- Job: close one end of a hydraulic power unit's oil tank and stand the unit on the floor. The same part must fit both ends.
- Datum: tank middle on the ground, x towards this end.
- Tank trough and rear wall: stainless, 340 wide outside, ending at x 267. The floor's underside is at z 35, the rim at z 435. There both walls turn out by 30 to y ±200, under the lid's gasket. The joint must hold oil at 60 °C.
- Lid: 600 x 400 with corners of radius 6, on a gasket at z 435. Three M6 screws at x 285, y 0 and ±185.
- Floor anchors: M10 at x 289, y ±185, reached from beside the unit.
- Load: the filled unit weighs 153 kg, of which motor, pump and their housing, 77 kg, stand 60 off the middle. The heavier end takes (76/2 + 77 × 330/540) × 9.81 = 834 N.
- Floor space: x up to 350, y up to ±275.
- Quantity: 600 a year.

One folded sheet does three jobs here: end wall, lid flange and foot. It is 3 mm stainless 304, laser cut and bent, so it welds to the stainless trough and needs no paint on the oil side.

The plate is 400 wide against the tank's 340. The 30 left on each side gives room for a fillet weld along the outside of the walls, and brings the top flange to the lid's full width. That flange turns out by 30 to x 300, and its corners have the lid's radius of 6. Its bend has a radius of 7 outside, which leaves a groove up to 7 wide beside the walls' turned-out rims, right across the gasket's seat. Left open, it would keep the lid from sealing. So at both corners the weld fills this groove and is ground flush at z 435, which gives the gasket an unbroken seat. At the underside of the 3 mm rims the groove is only 7 - √(7² - 4²) = 1.3 wide, which the filler bridges.

The foot turns outward too, by 35. Turned inward, it would not reach the anchors at x 289. Its holes are 11 for M10.

All holes lie symmetrically about the middle, so the same plate, turned round, fits the other end. In compression it carries 834 / (400 × 3) = 0.7 MPa.

The part in OpenSCAD (millimetres):

```openscad
// End plate. The origin is on the ground, in the middle of the wall's outer face: x 270 from the tank's middle.

$fn = 96;

CLEAR_6 = 6.6;
SHEET = 3;
BEND_R = 4;
TANK_L = 540;
TANK_W = 340;
TANK_H = 435;
RIM = 30;
FOOT = 35;
CORNER_R = 6;
LID_W = TANK_W + 2 * RIM;
ANCHOR_D = 11;
ANCHOR_OUT = 19;
ANCHOR_Y = 185;
LID_SCREW_X = (TANK_L + RIM) / 2;
LID_SCREW_Y = (TANK_W + RIM) / 2;
eps = 0.1;

module bore(d, z0, z1) {
    translate([0, 0, z0 - eps])
        cylinder(d = d, h = z1 - z0 + 2 * eps);
}

module rounded(size, r) {
    translate([r, r])
        offset(r = r)
            square([size[0] - 2 * r, size[1] - 2 * r]);
}

// The section of the bent sheet, with flanges longer than needed.
// Beside the walls' rims, weld fills the groove at the top bend and is ground flush at TANK_H.
module folded() {
    difference() {
        translate([-SHEET, 0])
            rounded([2 * FOOT, TANK_H], BEND_R + SHEET);
        translate([0, SHEET])
            rounded([3 * FOOT, TANK_H - 2 * SHEET], BEND_R);
    }
}

// The outline from above, with rounded corners at the flange's free edge.
module outline(reach) {
    hull() {
        translate([-SHEET - 1, -LID_W / 2])
            square([1, LID_W]);
        for (s = [-1, 1])
            translate([reach - CORNER_R, s * (LID_W / 2 - CORNER_R)])
                circle(r = CORNER_R);
    }
}

difference() {
    intersection() {
        rotate([90, 0, 0])
            linear_extrude(height = LID_W + 2, center = true)
                folded();
        union() {
            translate([0, 0, -1])
                linear_extrude(height = TANK_H + 2)
                    outline(RIM);
            translate([0, 0, -1])
                linear_extrude(height = TANK_H / 2)
                    outline(FOOT);
        }
    }
    for (k = [-1, 0, 1])
        translate([LID_SCREW_X - TANK_L / 2, k * LID_SCREW_Y, 0])
            bore(CLEAR_6, TANK_H - SHEET, TANK_H);
    for (s = [-1, 1])
        translate([ANCHOR_OUT, s * ANCHOR_Y, 0])
            bore(ANCHOR_D, 0, SHEET);
}
```
